We need the first gear of a servo's reduction, fixed on the motor's shaft. Distances are from the motor's mounting face.

The shaft is 1.5 mm, with a knurl of 1.58 mm from 1.95 to 3.75 mm, and ends at 3.95 mm. The motor's front boss stands 1.5 mm high. The mating wheel is brass, 53 teeth, module 0.3, 20°, profile shift −0.4; its teeth lie from 2.85 to 3.85 mm, its end play lets them move up to 0.25 mm farther out, and its axis is 9.45 mm away. The motor turns at up to 20,500 rpm in both directions and gives 8.9 mN m when stalled.

The gear runs in a plastic chamber about 4.7 mm across, closed at 4.4 mm. It is greased at assembly. 100,000 a year; our finest hob is module 0.3.

The centre distance settles the teeth: 2 × 9.45 / 0.3 − 53 = 10. Ten teeth would be undercut, so the profile is shifted outward by 0.4, which matches the wheel and keeps the standard centre distance. The tip circle is 3.84 mm and leaves over 0.4 mm to the chamber.

At stall a tooth carries 0.0089 / 0.0015 = 5.9 N. Brass C360 is enough for that, and it turns and hobs quickly.

The pinion is 2.0 mm long, from 1.95 to 3.95 mm, so it covers the wheel's 1 mm face, with 0.9 mm to spare toward the motor and 0.1 mm beyond, and ends flush with the shaft. When the wheel moves out by its 0.25 mm, 0.15 mm of its face overhangs; the other 0.85 mm is enough for 5.9 N: with a form factor of 0.23 the pinion's tooth bends at 5.9 / (0.85 × 0.3 × 0.23) = about 100 MPa, and half-hard C360 yields at 170 MPa or more. The bore is drilled to 1.5 mm and not reamed, because the shaft's knurl cuts into it and carries the torque. About 0.47 mm of metal remains between bore and tooth root.

CAD program (CadQuery, mm):

```python
"""Motor pinion. z = 0 is its end toward the motor, 1.95 mm from the motor's mounting face; +Z leads away from the motor."""

from math import acos, cos, pi, radians, sin, tan
import cadquery as cq

PRESSURE_ANGLE, SHIFT = 20, 0.4
PINION = (SHIFT, 0.02)
MOTOR_PINION = (0.3, 10, *PINION)  # module, teeth, shift, thin


def tip_d(gear):
    module, teeth, shift, _ = gear
    return module * (teeth + 2 + 2 * shift)


def cut_shift(gear):
    """The shift at which the teeth come out thinned."""
    module, _, shift, thin = gear
    return shift - thin / (2 * module * tan(radians(PRESSURE_ANGLE)))


MOTOR_PINION_B = 2.0
BREAK = 0.1
MOTOR_SHAFT = 1.5


def turned(points):
    """Half a section, as (radius, z), revolved about Z."""
    return cq.Workplane("XZ").polyline(points).close().revolve(360, (0, 0, 0), (0, 1, 0))


def tooth_gaps(gear, length):
    """The involute gaps; a tooth stands on +X."""
    module, teeth, _, _ = gear
    pitch_r, pressure = module * teeth / 2, radians(PRESSURE_ANGLE)
    base_r, root_r = pitch_r * cos(pressure), pitch_r - module * (1.25 - cut_shift(gear))
    end_r = tip_d(gear) / 2 + 0.02
    mid_r = (base_r + end_r) / 2
    gap = module * (pi / 2 - 2 * cut_shift(gear) * tan(pressure))

    def flank(r, side):
        roll = acos(min(base_r / r, 1))
        angle = gap / (2 * pitch_r) - (tan(pressure) - pressure) + (tan(roll) - roll)
        return r * cos(angle), side * r * sin(angle)

    one = (
        cq.Workplane("XY")
        .moveTo(*flank(root_r, 1))
        .lineTo(*flank(base_r, 1))
        .threePointArc(flank(mid_r, 1), flank(end_r, 1))
        .threePointArc((end_r, 0), flank(end_r, -1))
        .threePointArc(flank(mid_r, -1), flank(base_r, -1))
        .lineTo(*flank(root_r, -1))
        .threePointArc((root_r, 0), flank(root_r, 1))
        .close()
        .extrude(length)
        .val()
    )
    return (
        cq.Workplane("XY")
        .polarArray(0, 180 / teeth, 360, teeth)
        .eachpoint(lambda loc: one.moved(loc))
    )


def bored(outside, bore, length):
    """An outside profile, from z = 0 up, closed by a bore with broken edges."""
    r = bore / 2
    return [*outside, (r + BREAK, length), (r, length - BREAK), (r, BREAK), (r + BREAK, 0)]


def disc_profile(d, length):
    return [(d / 2 - BREAK, 0), (d / 2, BREAK), (d / 2, length - BREAK), (d / 2 - BREAK, length)]


outside = disc_profile(tip_d(MOTOR_PINION), MOTOR_PINION_B)

spur = turned(bored(outside, MOTOR_SHAFT, MOTOR_PINION_B))
spur = spur.cut(tooth_gaps(MOTOR_PINION, MOTOR_PINION_B))

result = spur
```
